A slim optical drive hangs under a sheet-metal deck in a rack server, and this part carries it. The drive is screwed in on the bench, before the deck goes into the case.

Heights are from the deck's underside, depths from the case's front face, x from the drive's middle.

- Drive: 128 wide, 12.7 high, about 2 N, its middle 7.8 below the deck. M2 screws enter its sides at mid-height, at depths 50 and 110.
- Deck: M3 countersunk screws come down through it at x ±72, depths 38 and 122.
- Without a drive, a blanking cover 128.4 wide is pushed in from the front. Dimples on its sides, 3.2 across and 0.6 high, click in at depth 28 and mid-height. Its two stops need an edge at depth 10.
- The case's floor is 29.8 below the deck.

The place is dry. One goes into each of 3,000 cases a year.

A hat section does the whole job in one piece: a floor under the drive, two sides to screw it to, and two flanges against the deck. It is 1.0 mm galvanised steel, punched on a turret and given four bends on a brake, which suits 3,000 a year.

The inside is 128.6 mm wide, 0.3 mm a side round the drive. It is 14.3 mm high up to the deck, so a 12.7 mm drive slides in freely.

The flanges are 12 mm wide. Drawn collars give the M3 screws 2 mm of thread, so the screws go in from above without nuts.

Each side has two 2.4 mm holes for the drive's M2 screws and one 3.6 mm hole at depth 28, into which the blanking cover's dimple clicks. The tray starts at depth 10, where its front edges stop the cover, and runs 120 mm back, past the last deck screw.

The model, in FreeCAD:

```python
"""Slim tray. z = 0 is the underside of the case's floor; the deck's underside is at z = 31, its top at DECK_Z."""

import FreeCAD as App
import Part
from FreeCAD import Vector

TI = 1.0
SEAM = 0.2
SLIM_Z, SLIM_W, SLIM_H = 23.2, 129, 13  # slim optical drive, 128 x 12.7
TRAY_Y = 10
DECK_Z = 32

TRAY_SCREWS = [(72, y) for y in (38, 122)]

x, z, top = SLIM_W / 2 - SEAM + TI, SLIM_Z - SLIM_H / 2 - TI, DECK_Z - 2 * TI


def bend(start, end, centre):
    middle = (start + end) * 0.5 - centre
    middle.normalize()
    middle = centre + middle * start.distanceToPoint(centre)
    return Part.Arc(start, middle, end).toShape()


# Right half of the bent sheet, inner bend radius TI
p = [
    Vector(px, 130, pz)
    for px, pz in [
        (0, z),
        (x - 2 * TI, z),
        (x, z + 2 * TI),
        (x, top - TI),
        (x + TI, top),
        (x + 12, top),
        (x + 12, top + TI),
        (x + TI, top + TI),
        (x - TI, top - TI),
        (x - TI, z + 2 * TI),
        (x - 2 * TI, z + TI),
        (0, z + TI),
    ]
]
lower = Vector(x - 2 * TI, 130, z + 2 * TI)
upper = Vector(x + TI, 130, top - TI)
profile = Part.Wire([
    Part.makeLine(p[0], p[1]),
    bend(p[1], p[2], lower),
    Part.makeLine(p[2], p[3]),
    bend(p[3], p[4], upper),
    Part.makeLine(p[4], p[5]),
    Part.makeLine(p[5], p[6]),
    Part.makeLine(p[6], p[7]),
    bend(p[7], p[8], upper),
    Part.makeLine(p[8], p[9]),
    bend(p[9], p[10], lower),
    Part.makeLine(p[10], p[11]),
    Part.makeLine(p[11], p[0]),
])
tray = Part.Face(profile).extrude(Vector(0, TRAY_Y - 130, 0))

# Drawn and tapped collars under the flange
for sx, sy in TRAY_SCREWS:
    tray = tray.fuse(Part.makeCylinder((3 + TI) / 2, TI, Vector(sx, sy, top - TI)))
for sx, sy in TRAY_SCREWS:
    tray = tray.cut(Part.makeCylinder(3 / 2, 3 * TI, Vector(sx, sy, DECK_Z - 3 * TI)))

# Holes in the side wall
for y, d in [(28, 3.6), (50, 2.4), (110, 2.4)]:
    tray = tray.cut(Part.makeCylinder(d / 2, 5, Vector(x, y, SLIM_Z), Vector(-1, 0, 0)))

result = tray.fuse(tray.mirror(Vector(0, 0, 0), Vector(1, 0, 0))).removeSplitter()
Part.show(result)
```
